A robot's gripper leads must grow longer when the wrist winds them up, and shorten again. The spare length is stored on the forearm as a springy helix of two leads, and this part houses it.

- Two holders with 35.4 mm bores carry it, 201 mm apart. Distances below count from the middle of the rear one.
- A keeper plate 1.5 mm thick, with a half-round 33.6 mm cut-out, stands at 187.3 to 188.8 mm and must stop the part from sliding.
- An outlet bush fills the front holder from 210.6 mm on.
- The helix, wound on a 16 mm middle diameter from leads 3.4 mm thick, lies from 84 to 206 mm. Its turns must slide freely.
- The leads' rear end has to be tied down at 75 mm; plugs lie behind that.
- It lies open on the arm: knocks, splashes, people's hands.
- One per arm, 2,000 a year.

The turns of the helix have to glide past the wall, and a corrugated conduit would catch them. A plain aluminium tube is smooth, stiff enough to span the two holders, and stock material: 35 mm outside with a 2 mm wall.

It is sawn to 206 mm, from 4 to 210 mm, so it starts inside the rear holder and ends 0.6 mm short of the outlet bush. The 31 mm bore leaves several millimetres round the helix. The edges at both ends are chamfered by 0.5 mm.

A turned groove, 33.2 mm in diameter and 2.5 mm wide, takes the keeper with a little play and still leaves 1.1 mm of wall. That is the only fastening: with the keeper and the outlet bush off, and the cable tie at 75 mm cut, the tube slides out forward and frees the plugs. Uncut, the tie would drag leads and plugs along; a new one is fitted once the tube is back.

Two 6 mm holes at 75 mm, 20° to each side of one line, let a cable tie pass through the wall and hold the leads. The tube is powder coated.

CAD program (build123d, mm):

```python
"""Lead tube. It goes on from the conduit, and houses the coiled part of the gripper's leads."""

import math
from build123d import *

LEAD_TUBE_D, LEAD_TUBE_WALL, LEAD_TUBE_ENDS = 35, 2, (4, 210)
LEAD_TUBE_GROOVE = (33.2, 187, 189.5)  # for the front holder's keeper: diameter, from and to
LEAD_TIE_AT = 75
LEAD_TIE_HOLES = (6, 20)


def broken(corners):
    """An outline whose corners (u, v, chamfer) are broken."""
    points = []
    for before, (u, v, *edge), after in zip(corners[-1:] + corners, corners, corners[1:] + corners[:1]):
        for other in (before, after) if edge else ():
            share = edge[0] / math.dist((u, v), other[:2])
            points.append((u + (other[0] - u) * share, v + (other[1] - v) * share))
        points += [] if edge else [(u, v)]
    return points


def half_section(profile):
    """The sketch of a turned outline (radius, z, chamfer)."""
    with BuildSketch(Plane.XZ) as section:
        Polygon(*broken(profile), align=None)
    return section.sketch


def ring_profile(bore, d, z0, z1):
    return [(bore / 2, z0), (d / 2, z0), (d / 2, z1), (bore / 2, z1)]


def holes(face, points, d, depth):
    """Drills into a face of the part that is being built."""
    with Locations(*[face.location * Pos(*point) for point in points]):
        Cylinder(d / 2, depth, align=(Align.CENTER, Align.CENTER, Align.MAX), mode=Mode.SUBTRACT)


LEAD_TUBE_PROFILE = [(*corner, 0.5) for corner in ring_profile(LEAD_TUBE_D - 2 * LEAD_TUBE_WALL, LEAD_TUBE_D, *LEAD_TUBE_ENDS)]
LEAD_TIE_FACES = [Plane(Rot(0, 0, side * LEAD_TIE_HOLES[1]) * Pos(0, -LEAD_TUBE_D / 2, LEAD_TIE_AT) * Rot(90, 0, 0)) for side in (-1, 1)]

root, *flanks = LEAD_TUBE_GROOVE
with BuildPart() as tube:
    revolve(half_section(LEAD_TUBE_PROFILE), Axis.Z)
    revolve(half_section(ring_profile(root, LEAD_TUBE_D + 1, *flanks)), Axis.Z, mode=Mode.SUBTRACT)
    for face in LEAD_TIE_FACES:
        holes(face, [(0, 0)], LEAD_TIE_HOLES[0], 2 * LEAD_TUBE_WALL)

result = tube.part
```
